The rear wall of a drawer also takes the shock when the drawer reaches the end of its travel. Its neighbours are two drawer sides, 319 mm apart inside and 120 mm high, with housings 5 mm deep and 16.2 mm wide.

Set the datum at mid-width, on top of the 6 mm drawer bottom, which is 105.3 mm below the sides' upper edges. The bottom runs underneath and has holes for 3 × 20 mm screws 90 mm to each side, in the middle of the wall's thickness. A stop turns on a 3.5 × 25 mm screw at 85.3 mm height; 12 mm of the screw is in the stop. A hard pull on the drawer puts 250 N on the stop.

A case rail passes 111.8 mm above the datum. Air must escape as the drawer shuts. Quantity: 10,000 a year.

Bending under the stop is the main load: 250 × 319 / 4 = 19,900 Nmm. A solid oak board 105.3 mm high and 16 mm thick sees about 4.4 MPa, so the thickness that fits the housings is enough.

The length is 329 mm, which fills both housings. The pull then bears on their rear walls as well as on the glue. The top is level with the sides: it clears the case rail by 6.5 mm, and air passes over it as the drawer shuts.

The board stands on the drawer bottom, so the bottom can slide in first. Two 2.1 mm pilots in the lower edge take its screws.

The stop's 2.5 mm pilot goes right through, so the board fits either way round. The screw has 13 mm of thread in 16 mm of wood and doesn't come out behind. Planed strip is sawn to length and drilled in a jig, with the long edges eased by 1 mm.

The part in OpenSCAD (millimetres):

```openscad
// Drawer back.

$fn = 96;

CASE_W = 452;
POST_W = 50;
EASE = 1; // on planed edges
PLY_T = 6;
GAP = 1.5;
SIDE_H = 120;
SIDE_T = 15;
DRAWER_BACK_T = 16;
HOUSING_DEPTH = 5;
BOTTOM_SCREW_PITCH = 180;
BOTTOM_GROOVE_W = 6.6;
TAILS = 5;
STOP_Z = 100;
PLY_SCREW = [3, 20];
SHORT_SCREW = [3.5, 25];
PILOT = [[3, 2.1], [3.5, 2.5], [5, 3.5]];
PILOT_ROOM = 0.6;
OPENING_W = CASE_W - 2 * POST_W;
FRONT_W = OPENING_W - 2 * GAP;
INSIDE_W = FRONT_W - 2 * SIDE_T;
TAIL_PITCH = SIDE_H / TAILS;
TAIL_Z = [for (n = [0 : TAILS - 1]) (n + 0.5) * TAIL_PITCH];
BOTTOM_Z = TAIL_Z[0] - BOTTOM_GROOVE_W / 2; // the groove hides in the lowest tail
DRAWER_BACK_W = INSIDE_W + 2 * HOUSING_DEPTH;
DRAWER_BACK_H = SIDE_H - BOTTOM_Z - PLY_T;
eps = 0.01;

function pilot_depth(screw, through) = screw[1] - through + PILOT_ROOM;

module board() {
    rotate([90, 0, 90])
        linear_extrude(height = DRAWER_BACK_W, center = true)
            offset(r = EASE)
                offset(delta = -EASE)
                    square([DRAWER_BACK_T, DRAWER_BACK_H]);
}

difference() {
    board();

    for (s = [-1, 1])
        translate([s * BOTTOM_SCREW_PITCH / 2, DRAWER_BACK_T / 2, -eps])
            cylinder(d = lookup(PLY_SCREW[0], PILOT), h = pilot_depth(PLY_SCREW, PLY_T) + eps);

    // right through, so it fits either way round
    translate([0, -eps, STOP_Z - BOTTOM_Z - PLY_T])
        rotate([-90, 0, 0])
            cylinder(d = lookup(SHORT_SCREW[0], PILOT), h = DRAWER_BACK_T + 2 * eps);
}
```
